A hand latch under the rower's rail swings on a fixed 6 mm steel pin that spans two skirts of the rail. The skirts' inner faces are 68 mm apart and the lever is 10 mm thick, so it could slide along the pin and miss its catch. Keep it in the middle, with no more than 1.5 mm of side play in all, and let it swing freely.

The rail's floor lies 6 mm above the pin's centre and the skirts end 5.5 mm below it; nothing may stick out past them. The only load is a hand pushing the lever sideways. Sweat may drip on it. Two are needed per machine, 8,000 a year.

Each side has (68 - 10) / 2 = 29 mm to fill. A plain sleeve 28.5 mm long on either side of the lever does it and leaves 1 mm of side play in all, inside the 1.5 mm allowed.

The load is only a hand's push along the pin, so a thin tube is enough: 9 mm outside, 7 mm inside, sawn from 6061-T6 aluminium and tumbled to take off the burrs. It needs no turning and no coating to resist sweat.

The bore is 1 mm larger than the pin, so the sleeve drops on easily and never binds. It can then hang 0.5 mm low, which puts its underside 5 mm below the pin's centre, still within the skirts at 5.5 mm. Above, it clears the rail's floor by at least 1 mm.

The model, in FreeCAD:

```python
"""Latch sleeve."""

import FreeCAD as App
import Part
from FreeCAD import Vector

LATCH_SLEEVE = (7, 9, 28.5)


def ring(bore, d, length):
    return Part.makeCylinder(d / 2, length).cut(Part.makeCylinder(bore / 2, length))


result = ring(*LATCH_SLEEVE)
Part.show(result)
```
